This axle carries the cable drum of a small winch and brings electric power into it. Datum: the drum's middle; plus is the motor's side. In mm:

- Ball bearings 6004 (20 × 42 × 12), from 74 to 86 on both sides.
- The drum's end plates, 6 thick, have outer faces at ±66 and 25.3 bores with a slot for a key 8 × 7 × 20. A locknut KM5 clamps the drum from the minus side.
- Gear motor at plus, slip ring at minus: 8 mm shafts with a flat, ending at ±94; their housings close the space at ±113. Side holes give access at ±101.
- The slip ring's leads come through its hollow shaft. They must reach an M12 connector that points outward inside the drum at -38; its thread, M12 × 1, is 5 long. The leads carry 400 V DC at 4.5 A.

The motor gives 2.7 N m and its brake holds 8 N m. The cable pulls up to 105 N. Damp. 100 a year.

Everything here shares one centre line, so the axle is turned between chuck and centre from 304 bar, 224 mm long.

A 25 mm body carries the drum. From -74 to -62 it is threaded M25 × 1.5 for the locknut; the model still draws every thread plain. On the motor's side a 32 mm collar gives the locknut something to clamp against, and the key sits there too. Torque therefore runs only through the short plus end. There the 18 mm tip with its 8 mm bore sees about 7 MPa at 8 N m. The other end only turns the slip ring, so it can be hollowed out.

From that end a 7.8 mm bore runs 74 mm deep, exactly to the connector. A flat 10.5 mm from the axis seats the connector over its M12 thread, and the leads are joined in the bore. At 400 V in a damp metal axle a bare joint could short to the wall, so each joint gets its own adhesive-lined shrink sleeve, 20 mm long. The two sit one behind the other in the 50 mm of bore between the slip ring's shaft and the connector's hole. Where the bore breaks into that hole, a sharp edge could cut the leads. The hole therefore runs 5 mm past the axis, so that the bore's whole mouth lies open to a ball burr, which rounds it by 0.5 mm before the leads go in. The M12 thread ends 5.5 mm deep, clear of the rounding.

The bearing journals are 20.01 mm, a light press fit. Both ends have an 8 mm seat, 21 mm deep, with an M5 set screw at 101 mm that bears on the shaft's flat.

The part in build123d (millimetres):

```python
"""Drum axle."""

import math
from build123d import *

def sin(degrees):
    return math.sin(math.radians(degrees))


def tan(degrees):
    return math.tan(math.radians(degrees))


CORE_L = 120
FLANGE_T = 6
AXLE_D, AXLE_COLLAR, AXLE_TIP, AXLE_BORE, AXLE_HALF, AXLE_SCREW_X = 25, 32, 18, 8, 112, 101
AXLE_SEAT, AXLE_DRILL, AXLE_DEPTHS, TETHER_X = 21, 7.8, (74, 23), -38  # the slip ring's leads run along the deeper bore to the tether's connector
AXLE_FLAT = 10.5
AXLE_FLAT_L = 20
CONNECTOR_TAIL = 5
CONNECTOR_PAST, MOUTH_R = 5, 0.5  # the connector's hole runs so far past the axis, clear of the leads' bore; rounding of the bore's mouth in it
KEY, KEY_X, KEY_DEPTH, KEYWAY_W = (20, 8, 7), 60, 4, 7.97  # DIN 6885 A, tight in its P9 keyway
BEARING = (20, 42, 12)
CHEEK_X = 74
PLUG_THREAD = 12
CUT = Mode.SUBTRACT
X = Vector(1, 0, 0)
Z = Vector(0, 0, 1)


def block(xs, ys, zs, mode=Mode.ADD):
    """A box between three pairs of coordinates."""
    with Locations((sum(xs) / 2, sum(ys) / 2, sum(zs) / 2)):
        Box(abs(xs[1] - xs[0]), abs(ys[1] - ys[0]), abs(zs[1] - zs[0]), mode=mode)


def rounds(rows, mode=Mode.ADD):
    """Cylinders, each given as (diameter, start, direction, length)."""
    add([Solid.make_cylinder(d / 2, length, Plane(start, z_dir=way)) for d, start, way, length in rows], mode=mode)


def outline(points, plane=Plane.XY):
    """A face through points (x, y), or (x, y, radius) where the corner is round."""
    spots, corners, edges = [Vector(*p[:2]) for p in points], [], []
    for k, (spot, point) in enumerate(zip(spots, points)):
        back, on = (spots[k - 1] - spot).normalized(), (spots[(k + 1) % len(spots)] - spot).normalized()
        radius, half = sum(point[2:]), back.get_angle(on) / 2
        reach = radius / tan(half)
        corners.append((spot + back * reach, spot + (back + on).normalized() * (radius / sin(half) - radius), spot + on * reach) if radius else (spot,))
    for before, corner in zip(corners[-1:] + corners, corners):
        edges += [Edge.make_line(before[-1], corner[0])] if (corner[0] - before[-1]).length > 1e-6 else []
        edges += [Edge.make_three_point_arc(*corner)] if len(corner) > 1 else []
    face = Face(Wire(edges))
    return plane * (face if face.normal_at().Z > 0 else -face)


def turned(points, mode=Mode.ADD):
    """Revolves an outline of (radius, z) about z."""
    revolve(outline(points, Plane.XZ), Axis.Z, mode=mode)


DRUM_END = CORE_L / 2 + FLANGE_T


def axle_profile():
    """The drum's axle (radius, z) from the slip ring's end to the motor's."""
    tip, journal, r = AXLE_TIP / 2, BEARING[0] / 2 + 0.005, AXLE_D / 2
    end = [(tip - 0.5, AXLE_HALF), (tip, AXLE_HALF - 0.5), (tip, CHEEK_X + BEARING[2] + 1), (journal, CHEEK_X + BEARING[2]), (journal, CHEEK_X), (r - 0.5, CHEEK_X), (r, CHEEK_X - 0.5)]
    return [(x, -z) for x, z in end] + [(r, DRUM_END), (AXLE_COLLAR / 2, DRUM_END), (AXLE_COLLAR / 2, CHEEK_X - 2), (r, CHEEK_X - 2)] + end[::-1]


with BuildPart() as axle:
    turned([(0, -AXLE_HALF), *axle_profile(), (0, AXLE_HALF)])
    rounds([(d, Z * way * AXLE_HALF, Z * -way, length) for way, depth in zip((-1, 1), AXLE_DEPTHS) for d, length in ((AXLE_BORE, AXLE_SEAT), (AXLE_DRILL, depth))], CUT)
    with BuildSketch(Plane((KEY_DEPTH - AXLE_D / 2, 0, KEY_X), Z, -X)):
        SlotOverall(KEY[0], KEYWAY_W)
    extrude(amount=10, mode=CUT)
    block((-AXLE_D, -AXLE_FLAT), (-AXLE_D, AXLE_D), (TETHER_X - AXLE_FLAT_L / 2, TETHER_X + AXLE_FLAT_L / 2), CUT)
    rounds([(PLUG_THREAD - 1, (-AXLE_D, 0, TETHER_X), X, AXLE_D + CONNECTOR_PAST), (PLUG_THREAD, (-AXLE_FLAT, 0, TETHER_X), X, CONNECTOR_TAIL + 0.5), *[(5, (0, 0, way * AXLE_SCREW_X), -X, AXLE_D) for way in (1, -1)]], CUT)
    # the 400 V leads bend over the bore's mouth
    fillet(axle.edges().filter_by(GeomType.BSPLINE).filter_by_position(Axis.Z, TETHER_X - PLUG_THREAD / 2, TETHER_X), MOUTH_R)

result = axle.part
```
